In a drone's outrunner motor, this part links magnet ring, shaft and propeller hub. Heights are from the top of the spacer on the upper bearing, which it sits on.

- Shaft: 15 mm, with a 19 mm head whose underside is at +7. The head also centres the hub.
- Hub: a flat bar, 30 mm wide, seated at +9; four M4 screws on a 28 mm circle, ending at -1. Its two M5 blade bolts, 38 mm out and midway between those screws, end at 0, with 8 mm nuts down to +2.8.
- Magnet ring: steel, 104 mm outside, 101 mm bore, top at -7.5. Its magnets begin at -10.5.
- Windings reach up to -7, out to a radius of 45 mm.
- 225 N of lift, 10 N m of torque and about 17.5 N m of tilting moment, at up to 4,300 rpm.
- Cooling air must pass through it.
- Low mass and true running matter.
- Outdoors, -20 to 60 °C; 600 a year.

True running comes from cutting the shaft bore, ring spigot and hub seat on one axis, so the bell is turned and then drilled. The steel ring carries the magnetic flux, which leaves the bell free to be light 6061.

A 38 mm boss, 9 mm thick, takes the hub's four M4 threads at full depth. Drive torque goes from ring to hub through the bell, not through the shaft. The shaft is pressed in with 0.03 mm of interference, and its head sits in a 2 mm recess, which passes the lift to it.

A dished web, about 2.8 mm thick, falls outwards to the ring and clears the windings by over 4 mm. A spigot 2.5 mm deep centres the ring for bonding, and a shoulder sets its height. It stops 0.5 mm above the magnets. Twelve 10 mm vents on a 39 mm radius give 940 mm² for air, and two of them clear the blade bolts' ends.

The model, in CadQuery:

```python
"""Motor bell. Heights are from the motor's mounting face; the top of the spacer, the brief's datum, is at Z = 38."""

import cadquery as cq

PRESS = 0.03
LEAD_IN = 0.5
MOTOR_D = 104
BAND_TO = 30.5
RING_BORE = 101
BEARING_BORE = 15
BELL_RIM, BELL_UNDER, BELL_TOP, BELL_BOSS_D, BELL_SKIRT = 35.5, 38, 47, 38, 2.5
BELL_VENTS, BELL_VENT_R, BELL_VENT_D = 12, 39, 10
HEAD_D = 19
HEAD_SUNK = 2
HUB_BOLT_R = 14

hole, spigot, rim = (BEARING_BORE - PRESS) / 2, (RING_BORE - 0.06) / 2, MOTOR_D / 2
boss, seat = BELL_BOSS_D / 2, HEAD_D / 2 + 0.1

bell_section = [
    (hole, BELL_UNDER),
    (boss + 1, BELL_UNDER),
    (rim - 3, BELL_RIM - 0.5),
    (rim - 3, BAND_TO - BELL_SKIRT),
    (spigot - LEAD_IN, BAND_TO - BELL_SKIRT),
    (spigot, BAND_TO - BELL_SKIRT + LEAD_IN),
    (spigot, BAND_TO),
    (rim, BAND_TO),
    (rim, BELL_RIM + 0.5),
    (rim - 4, BELL_RIM + 2.5),
    (boss + 3, BELL_UNDER + 2.5),
    (boss, BELL_UNDER + 5),
    (boss, BELL_TOP - LEAD_IN),
    (boss - LEAD_IN, BELL_TOP),
    (seat, BELL_TOP),
    (seat, BELL_TOP - HEAD_SUNK),
    (hole + LEAD_IN, BELL_TOP - HEAD_SUNK),
    (hole, BELL_TOP - HEAD_SUNK - LEAD_IN),
]

bell = (
    cq.Workplane("XZ")
    .polyline(bell_section)
    .close()
    .revolve(360, (0, 0, 0), (0, 1, 0))
    .faces(">Z")
    .workplane(origin=(0, 0, 0))
    .polarArray(BELL_VENT_R, 0, 360, BELL_VENTS)
    .hole(BELL_VENT_D)
    .faces(">Z")
    .workplane(origin=(0, 0, 0))
    .polarArray(HUB_BOLT_R, 45, 360, 4)
    .hole(4)
)

result = bell
```
